- Right-hand side wall of a drone's electronics box, on which the lid hinges. Datum: middle of the wall, deck's top face.
- It stands between two end walls whose inner faces are at ±108.5, and carries the shut lid at 72.5.
- Corner posts behind it: M3 threads at ±104.5, heights 24 and 56.
- Two hinges on the outer face, centred at ±58, each with two M2 screws 16 apart, at height 66.8.
- The deck is 3 thick and has two slots, 18 long and 3 wide, centred at ±38. Their inner flanks lie 0.1 inside the wall's inner face.
- A battery pack leans on a 100 × 30 foam pad outside, centred at height 36: 20 N inward at 3 g.
- Radio aerials work nearby. Wall thickness at most 2. 40 a year.

The wall is a flat panel of 217 × 72.5 mm, routed from 1.5 mm phenolic laminate, which doesn't shield the aerials.

The pack's push is what shapes it. Held only by the posts, 209 mm apart, so thin a wall would bow by about 20 mm under 20 N. A sheet stiff enough to stand that alone would be far over the 2 mm allowed.

So the lower edge has two tabs, 12 mm long and as deep as the deck. They drop into the deck's slots and bear on the inner flanks after 0.1 mm. Each carries at most 10 N on 18 mm², which is 0.6 MPa. The upper edge is held by the shut lid, through the hinges.

Four 3.4 mm holes meet the posts, and four of 2.4 mm take the hinge screws.

The part in CadQuery (millimetres):

```python
"""Hinge wall, drawn lying flat: x runs along it from its middle, y up from the deck's top face, z outward from its inner face."""

import cadquery as cq

M2_CLEAR = 2.4
M3_CLEAR = 3.4
TUBE_Z = 54  # the drone's arms above the ground
PLATE_T = 3
UPPER_H = 11
DECK_Z = TUBE_Z + UPPER_H + PLATE_T
BOX_L = 220
BOX_H = 74
PANEL_T = 1.5
WALL_H = BOX_H - PANEL_T
LID_Z = DECK_Z + BOX_H
POST = 8
POST_Y = BOX_L / 2 - PANEL_T - POST / 2
SIDE_SCREWS_Z = (24, 56)
TAB_Y = 38
TAB_L = 12
HINGE_Y = 58
HINGE_PITCH = 16
KNUCKLE_R = 1.8
LEAF_HOLE = 9
HINGE_Z = LID_Z + KNUCKLE_R
SIDES = (-1, 1)
HINGE_HOLES_Y = [i * HINGE_Y + j * HINGE_PITCH / 2 for i in SIDES for j in SIDES]

holes = [(y, HINGE_Z - LEAF_HOLE - DECK_Z) for y in HINGE_HOLES_Y]
d = M2_CLEAR

wall = (
    cq.Workplane("XY")
    .box(BOX_L - 2 * PANEL_T, WALL_H, PANEL_T, centered=(True, False, False))
    # tabs in the deck hold the lower edge against the pack's push
    .pushPoints([(s * TAB_Y, -PLATE_T / 2) for s in SIDES])
    .rect(TAB_L, PLATE_T)
    .extrude(PANEL_T)
    .faces(">Z")
    .workplane(origin=(0, 0, PANEL_T))
    .pushPoints([(s * POST_Y, z) for s in SIDES for z in SIDE_SCREWS_Z])
    .hole(M3_CLEAR)
    .pushPoints(holes)
    .hole(d)
)

result = wall
```
